Inside the bezel of a drive tray, a small sliding piece must hold the handle shut until a button is pressed. Coordinates in mm: x from tray centre, y from its face, z from mid-height.

The channel runs from y = 8.5 to 17.4 and is 5.5 high at the rear, 5.3 at the front. It is open at the rear until the frame's steel web closes it; right of x = -19 the housing has a rear wall of its own, with its inner face at y = 16.1. A 4 diameter coil seated at x = -42.7, y = 12.9 pushes the piece right; it is 5.9 long as fitted. The handle's tooth comes from the front, reaches x = -18.8 and rests with its catching face at y = 11.6. The handle's spring presses it forward with 1.1 N.

The button carries a 37° wedge, 1.4 thick, whose face runs from x = -33.3, y = 9 to x = -31.5, y = 11.4. It moves rearward 2.8 and must free the tooth. On closing, the tooth must push the piece aside by itself.

Expect 500 swaps without grease, at 200,000 pieces a year. The fire rule exempts pieces under 4 g.

Two sliding contacts without grease point to acetal. The piece weighs under a gram, so it needs no V-0 grade, and it is injection moulded, parted in its middle plane.

It is 5 high, leaving 0.5 in the channel at the rear and 0.3 at the front. A 37° ramp matches the button's wedge, so 2.8 of push gives 2.1 of slide. The nose reaches x = -17.4 and overlaps the tooth by 1.4; pressed, it clears by 0.7.

The catching face at y = 11.5 leaves 0.1 of play, so the tooth can drop in. In front of it a slope of about 45° lets the closing tooth push the latch aside. The tip radius is 0.2, to keep the two from balancing edge on edge.

A 2.8 peg, 3.5 long, guides the coil and meets its seat after 2.4 of travel, before the coil can be crushed. A small tail hooks inside the housing and holds the latch during assembly.

The part in FreeCAD (millimetres):

```python
"""Latch."""

from math import radians, sin, tan

import FreeCAD as App
import Part
from FreeCAD import Vector

SHEET = 0.8
BOX_FRONT = 8.5
BOX_REAR = 18.2
WEB_Y = BOX_REAR - SHEET
POSTS = (-43, -21.2, 41)
DUCT_Y = WEB_Y - 1.3
BUTTON_X = (-40.6, -24.4)
BUTTON_MID = sum(BUTTON_X) / 2
WEDGE_ANGLE, WEDGE_X, WEDGE_Y = 37, (BUTTON_MID - 0.8, BUTTON_MID + 4), (9, 11.4)
COIL_D = 4
COIL_WIRE = 0.35
COIL_FITTED = 5.9
COIL_PEG = COIL_D - 2 * COIL_WIRE - 0.5
SEAT_X = POSTS[0] + 0.3
LATCH_X, LATCH_Y, LATCH_HALF, LATCH_TRAVEL = (SEAT_X + COIL_FITTED, -20.4), (BOX_FRONT + 0.1, WEB_Y - 0.2), 2.5, 2.4
NOSE_X = -17.4
CATCH_Y = 11.5
TIP_R = 0.2
COIL_Y = sum(LATCH_Y) / 2


def outline(*corners):
    """A closed wire from corners (u, v) or (u, v, radius)."""
    points, ends = [Vector(c[0], c[1], 0) for c in corners], []
    for i, (point, corner) in enumerate(zip(points, corners)):
        back, on = (points[i - 1] - point).normalize(), (points[(i + 1) % len(points)] - point).normalize()
        radius, half = sum(corner[2:]), back.getAngle(on) / 2
        if radius:
            reach = radius / tan(half)
            middle = point + (back + on).normalize() * (radius / sin(half) - radius)
            ends.append((point + back * reach, middle, point + on * reach))
        else:
            ends.append((point, None, point))
    edges, last = [], ends[0][2]
    for start, middle, end in ends[1:] + ends[:1]:
        edges.append(Part.LineSegment(last, start).toShape())
        if middle:
            edges.append(Part.Arc(start, middle, end).toShape())
        last = end
    return Part.Wire(edges)


def ramp(y):
    """The point at depth y where the button's wedge lies on the latch."""
    return WEDGE_X[0] + (y - WEDGE_Y[0]) * tan(radians(WEDGE_ANGLE)), y


(x0, x1), (y0, y1), bar, neck, tail = LATCH_X, LATCH_Y, 2.6, 1.9, (DUCT_Y - 1.4, DUCT_Y - 0.2)
# Ramp, round-tipped nose, and a tail that hooks under the body's rear wall until the web shuts the latch in
profile = outline(
    (x0, y0, 0.5), ramp(y0), ramp(y1 - bar), (x1 - neck, y1 - bar, 0.5), (x1 - neck, y0, 0.5), (x1 + 0.5, y0),
    (NOSE_X, CATCH_Y - 0.3, TIP_R), (NOSE_X, CATCH_Y, TIP_R), (x1, CATCH_Y, 0.3),
    (x1, tail[0], 0.3), (x1 + 2.2, tail[0], 0.3), (x1 + 2.2, tail[1], 0.3), (x1, tail[1], 0.3), (x1, y1, 0.5), (x0, y1, 0.5))
latch = Part.Face(profile).extrude(Vector(0, 0, 2 * LATCH_HALF)).translated(Vector(0, 0, -LATCH_HALF))
latch = latch.cut(Part.makeCylinder(1.6, 2 * LATCH_HALF + 2, Vector(x0 + 3.2, y1 - 3.2, -LATCH_HALF - 1)))
# Peg that guides the spring and ends the travel
peg = Part.makeCylinder(COIL_PEG / 2, COIL_FITTED - LATCH_TRAVEL, Vector(x0, COIL_Y, 0), Vector(-1, 0, 0))

result = latch.fuse(peg)
Part.show(result)
```
